Twelve separately wound teeth close into the stator ring of a servo motor, and each tooth is a 51 mm stack of this sheet; 12,240,000 are needed a year. The rotor inside is 37.5 mm across, with eight poles giving about 0.9 T in the gap. The ring is held in an aluminium housing bored to 80 mm and must stay tight when warm. Each side of a tooth takes 56 turns of 0.88 mm wire over 0.25 mm paper. With the origin on the motor's axis and x along the tooth, end insulators plug in with 1.5 mm pegs at (37, ±2.6). A 2 mm screw tip, tilted 15° to the tooth's centre line, reaches in on that line to radius 39.0 to set the angle. The ring passes on 7.91 N m.

Open teeth let the winder fill the slot, so the ring is cut at the middle of each slot, every 30°. A 1.5 mm round tongue on one side enters a groove in the next tooth and lines up the joints. The groove is 1.55 mm wide, which leaves 0.025 mm of play all round: in a groove of 1.5 mm, a tongue blanked 0.01 mm over size would jam with the joint 0.09 mm open.

The bore is 38.6 mm, 0.55 mm clear of the rotor. A tooth collects flux over 10.1 mm and is 5.6 mm wide, so it carries 0.9 × 10.1/5.6 = 1.6 T, near the useful limit of M400-50A. The yoke takes half of that flux and has 3.3 mm at the joints, at 1.4 T. It is narrowest at the peg holes, where 2.7 mm of steel is left between slot and notch, at 1.7 T; that is past the useful limit, but for less than 2 mm of the flux's way, so it costs little. This leaves about 51 mm² for each coil side.

The outside is 80.10 mm for a shrink fit. The joints are laser welded in reliefs 0.55 mm deep, so the bead stays below the fitted diameter. A notch 2.6 mm wide behind the tooth takes the screw tip and also serves the winding and welding jigs.

At twelve million a year each sheet is blanked in a single stroke from 0.5 mm strip.

The model, in OpenSCAD:

```openscad
// Stator segment lamination. One sheet of one tooth with its share of the yoke; its tongue lies in the groove of the next.

$fn = 360;

STATOR_SEAT = 80;
STATOR_FIT = 0.1;
TEETH = 12;
SHEET = 0.5;
STATOR_BORE = 38.6;
TOOTH_W = 5.6;
SLOT_MOUTH = 3;
TIP_BACK = 21;
YOKE_IN = 35;
TONGUE_AT = 37.8;
TONGUE_D = 1.5;
JIG_NOTCH_W = 2.6;
JIG_NOTCH_FLOOR = 38.7;
TONGUE_PLAY = 0.05;  // on the groove's diameter, so that the joint closes
WELD_RELIEF_R = 1.6;
WELD_RELIEF = 0.55;  // the seam's bead stays under the fitted diameter
SLOT_SLOPE = tan(180 / TEETH);
DOWEL_AT = [37, 2.6];
DOWEL_HOLE = 1.6;

half = 180 / TEETH;
outside = (STATOR_SEAT + STATOR_FIT) / 2;

function polar(r, angle) = r * [cos(angle), sin(angle)];

function turned(p, angle) = [
    p.x * cos(angle) - p.y * sin(angle),
    p.x * sin(angle) + p.y * cos(angle)
];

// One slot about the X axis, between the two teeth beside it.
module slot_outline() {
    mouth = TIP_BACK * SLOT_SLOPE - SLOT_MOUTH / 2 / cos(half);
    r = SHEET / 2;
    flank = [
        [TIP_BACK, mouth],
        [TIP_BACK, TOOTH_W / 2],
        for (a = [-90:6:0]) [YOKE_IN - r, TOOTH_W / 2 + r] + polar(r, a)
    ];
    side = [
        [STATOR_BORE / 2 - 1, -SLOT_MOUTH / 2],
        for (p = flank) turned(p, -half)
    ];
    polygon([
        each side,
        [norm([YOKE_IN, YOKE_IN * SLOT_SLOPE]), 0],
        for (i = [len(side) - 1:-1:0]) [side[i].x, -side[i].y]
    ]);
}

module sector() {
    intersection() {
        circle(outside);
        polygon([[0, 0], polar(STATOR_SEAT, -half), polar(STATOR_SEAT, half)]);
    }
}

// for the winder, the welding jig and the housing's locating screw
module jig_notch() {
    translate([JIG_NOTCH_FLOOR, -JIG_NOTCH_W / 2])
        offset(r = SHEET / 2) offset(delta = -SHEET / 2)
            square(JIG_NOTCH_W);
}

module lamination() {
    linear_extrude(SHEET)
        difference() {
            union() {
                sector();
                translate(polar(TONGUE_AT, half)) circle(d = TONGUE_D);
            }
            circle(d = STATOR_BORE);
            for (angle = [-half, half])
                rotate(angle) {
                    slot_outline();
                    translate([outside + WELD_RELIEF_R - WELD_RELIEF, 0])
                        circle(WELD_RELIEF_R);
                }
            translate(polar(TONGUE_AT, -half)) circle(d = TONGUE_D + TONGUE_PLAY);
            jig_notch();
            for (side = [-1, 1])
                translate([DOWEL_AT.x, side * DOWEL_AT.y]) circle(d = DOWEL_HOLE);
        }
}

lamination();
```
